- What it does: guides one thumb key in the grip of a diving camera. The grip holds four, so 6,000 are needed a year.
- Datum: the face on which the key's retaining clip stops; heights run outward along the key.
- Key: a 5 mm stem and an 8.5 mm head. At rest the head's underside is at 7.5 and its top at 11.5. It travels 2 mm inward and is stopped elsewhere.
- Spring: 7.5 mm outside diameter, 6 mm long at rest, round the stem under the head; 4 N at rest, 6.3 N pressed.
- Grip: an 11.6 mm hole in a 3 mm ASA wall. The next key's axis is 19 mm away.
- A gloved thumb may land between two keys with 20 N. That must not press either one.
- Sea water and sand get in everywhere.

The key must slide straight though the grip's wall is only 3 mm thick, so the sleeve does the guiding. It is a stepped round tube, turned from ABS bar in one setting with no mould to pay for. ABS also glues well to the ASA grip.

The outside is 11.5 mm, an easy fit for glue in the 11.6 mm hole. The key is guided at two places: its stem in a 5.2 mm hole and its head in an 8.7 mm bore, each with 0.2 mm of play. Two guides apart from each other resist tilting when the thumb presses off centre.

The floor is 1.5 mm thick, which leaves the spring its 6 mm. Its inner face stops the clip.

The rim is at height 9.5. The key stands 2 mm above it at rest and ends level with it when pressed. A thumb between two keys therefore meets their heads before the rims. Its 20 N puts about 10 N on each, and 6.3 N presses a key fully, so both are pressed: the sleeve alone misses this need. A higher rim is no cure, as it would keep a gloved thumb from pressing the key at all. The grip's designer is therefore asked for a ridge midway between neighbouring keys, 4 mm wide and up to height 13.5, which is 2 mm above the keys at rest. Its side is then 7.5 mm from each key's axis, which clears the sleeve by 1.75 mm, and its top 4 mm above a pressed key, so it too may hold a gloved thumb off the key, unless the thumb presses on the side away from it. Two things are still to be tried with a gloved thumb: that 20 N on the ridge presses neither key, and that each key can still be pressed fully. Until both are shown, the need counts as missed. The sleeve's wall at the rim is 1.4 mm, with the outer edge bevelled 0.5 mm.

The model, in FreeCAD:

```python
"""Key sleeve. Its rim stands round the key, level with the pressed key's top. z runs outward; the datum face is at z = 17."""

import FreeCAD as App
import Part
from FreeCAD import Vector

KEY_D = 8.5
KEY_STEM = 5
KEY_PLAY = 0.2
SLEEVE_D = 11.5
SLEEVE_ENDS = (17, 26.5)
SLEEVE_FLOOR = 18.5

(inner, rim), guide, bore = SLEEVE_ENDS, (KEY_STEM + KEY_PLAY) / 2, (KEY_D + KEY_PLAY) / 2

body = Part.makeCylinder(SLEEVE_D / 2, rim - 0.5 - inner, Vector(0, 0, inner))
chamfered_rim = Part.makeCone(SLEEVE_D / 2, SLEEVE_D / 2 - 0.5, 0.5, Vector(0, 0, rim - 0.5))
stem_hole = Part.makeCylinder(guide, rim - inner, Vector(0, 0, inner))
key_hole = Part.makeCylinder(bore, rim - SLEEVE_FLOOR, Vector(0, 0, SLEEVE_FLOOR))

result = body.fuse(chamfered_rim).cut(stem_hole).cut(key_hole).removeSplitter()
Part.show(result)
```
